A cable hose arches over a robot's elbow and can sag against the joint. Design the shield that keeps it out of the gap between forearm and link. Origin: the elbow axis, x forward along the forearm, y up.

- It is screwed to a flat ring on the forearm, 252 mm outside, with six M5 threads on a 240 mm circle, the first at 30°.
- The link's stop lug and its rubber buffers sweep through this plane out to 112 mm radius.
- The link's back passes 21 mm in front of the ring's face.
- A 10 mm aluminium rod is welded on the front as a smooth rim. Its centre line follows arcs of 117 mm radius about (−105, 35) and 62 mm about (−42, −103). It starts at (1, 151) and ends at (20, −157), and runs straight before, between and after the arcs.
- Cover is needed round the rear and down to the lower rear corner, about (−200, −165).

The hose may push with 50 N. One to a robot, 400 a year.

A flat plate does this: the hose needs a surface to slide on, and the 21 mm gap leaves no room for depth. I use 3 mm 5052 aluminium, which welds to the rod and is light on the forearm. Plate and rod take 13 mm, so 8 mm stay free to the link.

Up to 130 mm of plate overhang the ring, at the lower rear corner. On a strip 150 mm wide, 50 N there bend it by about 1.6 mm, with 29 MPa at the root.

The centre is cut out to 228 mm, which clears the sweeping buffers by 2 mm and still leaves metal inside the 240 mm screw circle. The screw holes are 5.5 mm.

Round the rear, the edge runs at 124 mm radius about the rod's own centre, 7 mm outside its centre line. That leaves 2 mm beside the rod, 1 mm of it flat; the weld lies in the throat between rod and plate. At the lower front the outline also goes round a circle of 145 mm radius about (0, −20). Without it the rod's last 17 mm would run off the plate, and the centre of the rod's end would stand 5.5 mm outside the edge, with nothing to weld to. With it the edge lies at least 7 mm outside the centre line there too. Below, the outline reaches out to the rear corner in a rounded ear, so no pointed corner meets the hose. The laser leaves the cut edge square, and on the ear no rod covers it, so it would chafe the hose: the whole outer edge is rounded to 1 mm on both faces, before the rod is welded on and stands in the tool's way. All of it is one laser-cut blank.

The part in CadQuery (millimetres):

```python
"""Hose guard."""

import math
import cadquery as cq

CLEARANCE = {3: 3.4, 4: 4.5, 5: 5.5, 6: 6.6, 8: 9, 10: 11, 16: 18, 20: 22}


def polar(r, angle):
    return r * math.cos(math.radians(angle)), r * math.sin(math.radians(angle))


DISH_R = 114
# The first circle carries the plate out under the rod's lower front end
GUARD = [(0, -20, 145), (0, 8, 150), (-105, 35, 124), (-172, -138, 36), (-45, -105, 70)]
GUARD_SHEET, GUARD_EDGE = 3, 1  # thickness, and the radius that keeps the outer edge from chafing the hose
GUARD_BORE = 2 * DISH_R
GUARD_SCREWS = 240, 6, 30  # bolt circle diameter, count, first angle


def outline(circles):
    """The arcs and lines of a band laid anticlockwise round circles (x, y, r)."""
    normals = [
        math.degrees(math.atan2(v - y, u - x) - math.acos((r - s) / math.hypot(u - x, v - y)))
        for (x, y, r), (u, v, s) in zip(circles, circles[1:] + circles[:1])
    ]
    arcs = []
    for (x, y, r), before, after in zip(circles, normals[-1:] + normals, normals):
        sweep = (after - before) % 360
        points = [polar(r, before + sweep * f) for f in (0, 0.5, 1)]
        arcs.append([(x + a, y + b) for a, b in points])

    path = cq.Workplane("XY").moveTo(*arcs[0][0])
    for (_, middle, end), after in zip(arcs, arcs[1:] + arcs[:1]):
        path = path.threePointArc(middle, end).lineTo(*after[0])
    return path.close()


screw_circle, screw_count, screw_angle = GUARD_SCREWS

guard = (
    outline(GUARD)
    .extrude(GUARD_SHEET)
    .faces("|Z")
    .edges()
    .fillet(GUARD_EDGE)
    .faces(">Z")
    .workplane(origin=(0, 0, 0))
    .hole(GUARD_BORE)
    .faces(">Z")
    .workplane(origin=(0, 0, 0))
    .polarArray(screw_circle / 2, screw_angle, 360, screw_count)
    .hole(CLEARANCE[5])
)

result = guard
```
